Inside a boat's thruster, a motor pod must be held on the axis of its duct and nozzle. Stations are in mm aft of the pod's nose. The pod is 47 in diameter up to 120.5, then 26 up to 135.5; a turning hub of 36 starts at 137. The duct's bore is 86 at its end, station 106, and narrows forward by 0.6 degrees; there a nozzle of the same bore begins, which narrows to 85.7 at 119 and to 82.2 at 152. The duct's roof has a slot, open aft, which its draft narrows from 14.4 on top to 14.3 at the bore, and two M4 screws come down through it at 61, 12.5 to each side. The pod has an M4 thread on top at 27, and M3 threads at 114, at 60, 180 and 300 degrees from the top, for screws that enter through the nozzle. The motor's cable rises ahead of 21. Carry 50 N of thrust and 1.4 N·m, under water; 200 a year.

Screws enter from four directions, and the flow needs slim, rounded arms. A mould for that would need several slides, so at 200 a year I sinter the cradle in PA12. Sintering scatters by about 0.3 mm, more than the 0.1 mm of play round the pod and in duct and nozzle, so if sintered to finished size some cradles would not go in. The faces that meet these three, and the pylon's flanks, therefore carry 0.3 mm of stock, and even the leanest cradle comes up to size. They are dressed to gauges: a pod of 47.2 and 26.2 mm, bores 0.2 mm narrower than those of duct and nozzle, and a slot of 14 mm.

A pylon, 14 mm wide once dressed, fills the roof slot. It begins at station 21, just behind the cable, so the cradle can slide onto the pod from aft, and it thins to 3 mm at its tail. A boss of 60 × 35 mm under the roof holds two threaded inserts for the M4 screws.

Three vanes, each an ellipse of 40 × 7 mm, reach from station 94 to 134. They cross the joint at 106 and so centre duct and nozzle on the same piece, with 0.1 mm of play once dressed. The M3 screws run through them into the pod. Their tips cannot grip a round bore, so the motor's 1.4 N·m leaves through the pylon, and puts only 1.4 / 0.043 = 33 N on the side of the roof slot.

Round the pod's thinner tail a cone falls from 47 to 36 mm and leads the water onto the hub.

CAD program (CadQuery, mm):

```python
"""Pod cradle. A pylon and three vanes on a cone that fairs the pod's tail. It slides on from aft, stops short of the lead, and centres pod, duct and nozzle.

x runs aft along the axis from the duct's end, which is station 106; z is up."""

import math
import cadquery as cq

DUCT_R = 46
DUCT_WALL = 3
DUCT_DRAFT = 0.6
NOZZLE_LONG, NOZZLE_LAP, NOZZLE_END_R = 62, 13, 41
PLATE_FRONT = -193
POD_NOSE = -106
POD_R = 23.5
TUBE_AT = 22
TUBE_END = 119
CAP_SCREW = 5
TAIL_FLANGE = 1.5
TAIL_BOSS = (26, 15)
HUB_D = (36, 24)
PROP_D = 80
VANES = (60, 180, 300)
VANE = (40, 7)
PYLON_WIDE = 14
PYLON_SCREW_Z = 31.5
EAR_AT = (-45, 12.5, 46.5)
EAR = (60, 35)
EAR_LOW = 28.5
STOCK = 0.3  # on the faces that meet pod, duct and nozzle, and on the pylon's flanks; it is dressed off to gauges
POD_END = TUBE_END + TAIL_FLANGE + TAIL_BOSS[1]
SIDES = (-1, 1)  # port, starboard


def turned(*profile):
    """A body of revolution about the x axis through (radius, x)."""
    points = [(x, -r) for r, x in profile]
    return cq.Workplane("XZ").polyline(points).close().revolve(360, (0, 0, 0), (1, 0, 0))


TAIL_SCREW_R = DUCT_R - 0.4
DUCT_BORE_R = DUCT_R - DUCT_WALL
TAPER = math.tan(math.radians(DUCT_DRAFT))


def radial(body, angle):
    """Turns a body about the thruster's axis; the angle is taken from the top."""
    return body.rotate((0, 0, 0), (1, 0, 0), angle)


NOSE_STATION, TAIL_STATION = TUBE_AT + CAP_SCREW, TUBE_END - CAP_SCREW
PYLON_SEAT = (POD_NOSE + NOSE_STATION, 0)
EAR_SEATS = [(EAR_AT[0], s * EAR_AT[1]) for s in SIDES]
EAR_INSERT_Z = EAR_AT[2] - 7.5


def duct_cone(r, start=PLATE_FRONT - 10):
    """Of radius r at the duct's end; it narrows forward by the mould's draft."""
    return turned((0, start), (r + TAPER * start, start), (r, 0), (0, 0))


NOZZLE_BORE = [(DUCT_BORE_R, 0), (DUCT_BORE_R - TAPER * NOZZLE_LAP, NOZZLE_LAP), (PROP_D / 2 + 1.1, 46), (NOZZLE_END_R - 2, NOZZLE_LONG)]

# The play is 0.1 once the stock is off, and negative before; the pylon's nose stays clear of the lead
nose, cone, end, half, play = POD_NOSE + NOSE_STATION + 1 + STOCK, POD_NOSE + TUBE_END + TAIL_FLANGE, POD_NOSE + POD_END, PYLON_WIDE / 2 + STOCK, 0.1 - STOCK
pylon = (
    cq.Workplane("XY")
    .moveTo(nose, -half)
    .lineTo(0, -half)
    .lineTo(end - 2, -1.5)
    .lineTo(end - 2, 1.5)
    .lineTo(0, half)
    .lineTo(nose, half)
    .threePointArc((nose - half, 0), (nose, -half))
    .close()
    .extrude(DUCT_R)
)

# it fills the slot in the duct's roof
tongue = pylon.intersect(duct_cone(DUCT_R).translate((STOCK, 0, 0)))  # its end meets the nozzle, and is dressed flush with the duct's

ears = (
    cq.Workplane("XY", origin=(EAR_AT[0], 0, EAR_LOW))
    .ellipse(EAR[0] / 2, EAR[1] / 2)
    .extrude(DUCT_R - EAR_LOW)
)
vane = (
    cq.Workplane("XY", origin=(POD_NOSE + TAIL_STATION, 0, 0))
    .ellipse(VANE[0] / 2, VANE[1] / 2)
    .extrude(DUCT_R)
)
cradle = pylon.union(ears)
for angle in VANES:
    cradle = cradle.union(radial(vane, angle))

bore = [(DUCT_BORE_R + TAPER * POD_NOSE, POD_NOSE)] + NOZZLE_BORE
cradle = cradle.intersect(turned((0, POD_NOSE), *[(r - play, x) for r, x in bore], (0, NOZZLE_LONG)))
cradle = cradle.union(tongue).union(
    turned((0, cone + play), (POD_R, cone + play), (HUB_D[0] / 2, end), (0, end))
)
cradle = cradle.cut(
    turned(
        (0, POD_NOSE),
        (POD_R + play, POD_NOSE),
        (POD_R + play, cone + play),
        (TAIL_BOSS[0] / 2 + play, cone + play),
        (TAIL_BOSS[0] / 2 + play, end),
        (0, end),
    )
)

for seats, z, d, deep, room in (
    ([PYLON_SEAT], PYLON_SCREW_Z, 4.5, 12, 7.8),
    (EAR_SEATS, EAR_INSERT_Z, 5, 9, 5.6),
):
    seat = cq.Workplane("XY", origin=(0, 0, z)).pushPoints(seats)
    cradle = cradle.cut(seat.circle(d / 2).extrude(-deep))
    cradle = cradle.cut(seat.circle(room / 2).extrude(20))

tail_screw = (
    cq.Workplane("XY", origin=(POD_NOSE + TAIL_STATION, 0, TAIL_SCREW_R))
    .circle(1.7)
    .extrude(-30)
)
for angle in VANES:
    cradle = cradle.cut(radial(tail_screw, angle))

result = cradle
```
